A robot's turret, cast in an aluminium alloy that yields near 200 MPa, holds a hardened pin, 10 mm in diameter and 30 mm long, which ends the waist's travel. With the turret's underside as datum, the pin stands 7 mm out and may be set 23 mm deep in a boss 38 mm across; in a runaway it strikes its stop with 21 kN sideways, about 4 mm below that face. The part asked for, 300 a year, must pass this blow into the casting without letting the pin work loose, where workshop dust and splashes can reach it.

Set straight into the casting, the pin would crush it. The blow acts 4 + 11.5 = 15.5 mm from the middle of the seat, so the peak pressure is 21,000 / (10 × 23) × (1 + 6 × 15.5 / 23) = 460 MPa, more than twice the alloy's yield. A steel bush of 24 mm outside diameter divides that by 2.4, to about 190 MPa, and leaves 7 mm of boss round it. The bush's own bore still sees 460 MPa at its mouth, above the yield of C45 too, so the pin's hold after a hit is to be tested.

It is turned from C45 bar, 23 mm long to use the full depth. The outside is 0.06 mm over the 24 mm seat and the bore 0.02 mm under the pin, so both joints are pressed and nothing has to lock them. Chamfers of 0.5 mm lead it into the soft casting. The bore is reamed through, and the steel is blackened.

The part in FreeCAD (millimetres):

```python
"""Stop bush."""

import FreeCAD as App
import Part
from FreeCAD import Vector

PRESS = 0.02  # off the hole of a dowel or of a bearing's fixed outer ring
TIGHT = 0.06  # on the diameter of a pressed cable tube, bush or adapter

STOP_D = 10
STOP_BUSH = (24, 23)
BUSH_BORE = Part.makeCylinder((STOP_D - PRESS) / 2, STOP_BUSH[1] + 2, Vector(0, 0, -STOP_BUSH[1] - 1))


def stepped(d, start, end, lead=0.5):
    """A solid round piece along Z, with its outer corners chamfered."""
    piece = Part.makeCylinder(d / 2, end - start, Vector(0, 0, start))
    rims = [e for e in piece.Edges if isinstance(e.Curve, Part.Circle)]
    return piece.makeChamfer(lead, rims)


BUSH = stepped(STOP_BUSH[0] + TIGHT, -STOP_BUSH[1], 0)

result = BUSH.cut(BUSH_BORE)
Part.show(result)
```
